In a worn battery pack, ten lithium-ion cells lie in a row with their cans almost touching. Neighbouring cans differ by up to 4.2 V, and the plastic sleeve on each can may chafe through. Something has to stand between each two.

Datum: the insulating sheet on which the cells lie.
- Cells: 18.5 mm across, 65 mm long, 19.3 mm between axes, touching the sheet.
- Copper strips 0.2 mm thick lie on the cells' end faces; one crosses each gap between cells, at alternate ends.
- Ribs of the pack's lid come down to 14.85 mm above the sheet.
- It must part the cans where they are closest, also when the pack is shaken.
- -20 to +50 °C.
- 2,700 a year.

The cans come closest at the height of their axes, 9.25 mm above the sheet, where 0.8 mm is left between them. Insulating paper 0.5 mm thick goes in without force and still parts the cans if one shifts.

A strip 14.5 mm high reaches 5.25 mm past the closest point and stops 0.35 mm short of the lid's ribs. Its length equals the cell's 65 mm, so it guards the whole can and stops at the copper strips.

It is a plain rectangle cut from sheet. One long edge is glued to the insulating sheet before the cells go in, so it can't creep out.

CAD program (FreeCAD, mm):

```python
"""Cell separator, drawn lying flat: y is the height above the insulating sheet, z the paper's thickness."""

import FreeCAD as App
import Part
from FreeCAD import Vector

CELL_LONG = 65
PAPER = 0.5
SEPARATOR = 14.5


def make_cell_separator():  # fish paper between each two cans
    return Part.makeBox(CELL_LONG, SEPARATOR, PAPER, Vector(-CELL_LONG / 2, 0, 0))


result = make_cell_separator()
Part.show(result)
```
